We need a terminal that takes 0.5 A from a platinised titanium anode down through the floor of a wet well to a wire on the dry side. No buffer may follow it.

Take the anode's underside as datum, measuring downward. The terminal is joined to the plate there, on a plain strip about 15 mm wide. The floor's boss has an 8.5 mm bore from 2.1 to 13.1 mm down, and is ABS, which creeps under load. A stock 6 x 1.5 mm O-ring makes the seal. On the dry side come a ring lug for an M4 stud, a spring washer and a nut, 4.9 mm high together. The upper end is wet with salt buffer and methanol at up to 45 °C. Quantity: 1,500 a year.

The terminal is grade 2 titanium, like the anode, so the two can be welded and then platinised as one piece. It is round throughout and is turned from bar.

A flange 12 mm across and 1 mm thick gives the weld its seam and fits the plain strip. The post is 8.3 mm, an easy fit in the 8.5 mm bore. Its groove is 6.1 mm across at the bottom, which leaves 1.2 mm for the 1.5 mm cord: a squeeze of 20%. The groove's middle lies 6.5 mm down, well inside the bore.

The post is 14.5 mm long, so its shoulder stands 1.4 mm out of the boss. The lug is clamped against that shoulder, metal on metal, and creep of the plastic can't loosen it. The M4 stud below is 8 mm long, 3 mm more than lug, washer and nut need. Chamfers lead the post and the stud in.

The part in OpenSCAD (millimetres):

```openscad
// Anode terminal. Its flange, at z = 0, is welded under the anode; the post seals in the sump's floor, and the ring lug is clamped on its shoulder

$fn = 96;

M4 = 4;
FLANGE_D = 12;
FLANGE_T = 1;
POST_D = 8.3;
POST_L = 14.5;
STUD_L = 8;
SEAL_AT = 6.5;
SEAL_GROOVE = 6.1;
SEAL_GROOVE_W = 2;
CHAMFER = 0.5;
eps = 0.01;

module tube(d, bore, length) {
    difference() {
        cylinder(d = d, h = length);
        translate([0, 0, -eps])
            cylinder(d = bore, h = length + 2 * eps);
    }
}

// Hangs down from z = 0, with a chamfer at its low end
module rod(d, length) {
    rotate_extrude()
        polygon([
            [0, 0],
            [0, -length],
            [d / 2 - CHAMFER, -length],
            [d / 2, -length + CHAMFER],
            [d / 2, 0]
        ]);
}

difference() {
    union() {
        translate([0, 0, -FLANGE_T])
            cylinder(d = FLANGE_D, h = FLANGE_T);
        rod(POST_D, POST_L);
        rod(M4, POST_L + STUD_L);
    }
    translate([0, 0, -SEAL_AT - SEAL_GROOVE_W / 2])
        tube(FLANGE_D, SEAL_GROOVE, SEAL_GROOVE_W);
}
```
